Of the two uprights that carry a glue dispenser's cross beam, this is the right one; 400 are made a year. Depths run back from the beam's front rim, heights up from the bench. The base side has M6 threads at 45 and 86 mm, 42 and 134 mm high, and 5 mm pins at 65.5 mm. The beam's end, 100 mm deep and 403 to 497 mm high, has M6 threads at 45 and 86 mm, 412 and 488 mm high, and pins at 27 mm, 419.5 and 480.5 mm high. A rubber stop with an M4 stud faces the carriage at 6 mm, 480 mm high. A front cover needs two M4 screws 17 mm outward from the beam's end, at 435.5 and 464.5 mm. A 2 mm cap, flush with the beam's top, closes the upright with two M3 screws 20 mm outward from the beam's end, at 5 and 96.5 mm depth. When the carriage strikes the stop it pushes with about 660 N, half of which the beam passes to the other upright.

330 N at 480 mm bends the column outward over its upper base screws: 330 x 346 = 114 N m. A hollow 28 x 100 mm section in 6063 takes that with about 17 MPa at the screw row, holes included.

Being hollow, it can hide its own screws. They go in through 11 mm holes in the 3 mm outer wall and clamp the 6 mm inner wall, so the inner face seats directly on base and beam. The front wall is 11 mm because the cover's threads run 7 mm into it, with drill run-out behind, and the stop's stud lies in it too. The rear wall is 7 mm, and a 3 mm rib divides the hollow.

The profile is sawn to 472 mm, then drilled and tapped. The pin holes are reamed 0.03 mm over size, so the column slips onto its pins and stands square without measuring.

CAD program (FreeCAD, mm):

```python
"""Right column."""

import FreeCAD as App
import Part
from FreeCAD import Vector

PITCH = {3: 0.5, 4: 0.7, 5: 0.8, 6: 1}  # ISO 261 coarse threads
CLEAR = {3: 3.4, 4: 4.5, 5: 5.5, 6: 6.6}  # ISO 273 clearance holes
SPOT = {3: 6.5, 4: 8, 5: 10, 6: 11}  # counterbores for cap screws
FRAME_PIN = (5, 16, 6)
SLIP = 0.03
LEAD_IN = 0.4
FOOT_H = 20
TRAY_T = 3
FLOOR_Z = FOOT_H + TRAY_T
BASE_HALF = 220
RIM_W = 21
COVER_SCREW_V = 14.5
BUFFER_V = 30
BUFFER_W = 15
COLUMN_W = 28
COLUMN_D = 100
COLUMN_Y = 370
COLUMN_TOP = 495
COLUMN_WALLS = (6, 3, 11, 7)  # inner, outer, front, rear
COLUMN_RIB, COLUMN_NOOK = 35, 1.5  # the rib's place and the hollows' corner radius
COLUMN_HOLLOWS = ((COLUMN_WALLS[2], COLUMN_RIB - COLUMN_WALLS[1] / 2), (COLUMN_RIB + COLUMN_WALLS[1] / 2, COLUMN_D - COLUMN_WALLS[3]))
COLUMN_SCREW_Y, COLUMN_SCREW_Z = (415, 456), (42, 134)
COLUMN_CAP_SCREWS = [(20, 5), (20, 96.5)]
BEAM_Z = 450
X_SEAT_Y = COLUMN_Y + RIM_W
BEAM_PORTS = [(v, X_SEAT_Y - y) for v in (-38, 38) for y in COLUMN_SCREW_Y]
BEAM_PINS = [(v, -6) for v in (-30.5, 30.5)]
X_COVER_SCREW = 237
PX = Vector(1, 0, 0)
NX = Vector(-1, 0, 0)
NY = Vector(0, -1, 0)
PZ = Vector(0, 0, 1)


def drilled(body, points, out, d, depth):
    return body.cut([Part.makeCylinder(d / 2, depth, Vector(*p), out * -1) for p in points])


def tapped(body, points, out, m, depth):
    """A blind thread, drilled three pitches deeper."""
    body = drilled(body, points, out, m - PITCH[m], depth + 3 * PITCH[m])
    return drilled(body, points, out, m, depth)


def dowel_seats(body, points, out, pin, fit, through):
    """Reamed, with a lead-in."""
    d = pin[0]
    body = drilled(body, points, out, d + fit, through)
    r = (d + fit) / 2
    return body.cut([Part.makeCone(r + LEAD_IN, r, LEAD_IN, Vector(*p), out * -1) for p in points])


COLUMN_PINS = [(sum(COLUMN_SCREW_Y) / 2, z) for z in COLUMN_SCREW_Z]


def rounded_rectangle(x0, y0, x1, y1, r):
    corners = [(x1 - r, y0 + r, 270), (x1 - r, y1 - r, 0), (x0 + r, y1 - r, 90), (x0 + r, y0 + r, 180)]
    arcs = [Part.makeCircle(r, Vector(x, y, 0), PZ, a, a + 90) for x, y, a in corners]
    edges = []
    for i, arc in enumerate(arcs):
        before = arcs[i - 1]
        edges += [Part.makeLine(before.valueAt(before.LastParameter), arc.valueAt(arc.FirstParameter)), arc]
    return Part.Face(Part.Wire(edges))


def column_section():
    """x from the inner face outward, y from the front face back."""
    inner, outer = COLUMN_WALLS[:2]
    section = rounded_rectangle(0, 0, COLUMN_W, COLUMN_D, 1)
    for y0, y1 in COLUMN_HOLLOWS:
        section = section.cut(rounded_rectangle(inner, y0, COLUMN_W - outer, y1, COLUMN_NOOK))
    return section


def in_column(v, w):
    """A place on the column's inner face: v up from the beam's middle, w forward from a plane 21 behind the beam's front rim."""
    return (0, RIM_W - w, BEAM_Z + v)


COLUMN_BOLTS = [(0, y - COLUMN_Y, z) for y in COLUMN_SCREW_Y for z in COLUMN_SCREW_Z]
BEAM_BOLTS = [in_column(v, w) for v, w in BEAM_PORTS]


def make_right_column():
    column = column_section().translated(Vector(0, 0, FLOOR_Z)).extrude(PZ * (COLUMN_TOP - FLOOR_Z))
    column = drilled(column, COLUMN_BOLTS + BEAM_BOLTS, NX, CLEAR[6], COLUMN_WALLS[0])
    column = drilled(column, [(COLUMN_W, y, z) for _, y, z in COLUMN_BOLTS + BEAM_BOLTS], PX, SPOT[6], COLUMN_WALLS[1])  # the screws go in through these
    column = dowel_seats(column, [(0, y - COLUMN_Y, z) for y, z in COLUMN_PINS] + [in_column(*p) for p in BEAM_PINS], NX, FRAME_PIN, SLIP, COLUMN_WALLS[0])
    column = tapped(column, [in_column(BUFFER_V, BUFFER_W)], NX, 4, 7)
    column = tapped(column, [(X_COVER_SCREW - BASE_HALF, 0, BEAM_Z + s * COVER_SCREW_V) for s in (-1, 1)], NY, 4, 7)
    column = tapped(column, [(*p, COLUMN_TOP) for p in COLUMN_CAP_SCREWS], PZ, 3, 7)
    return column


result = make_right_column()
Part.show(result)
```
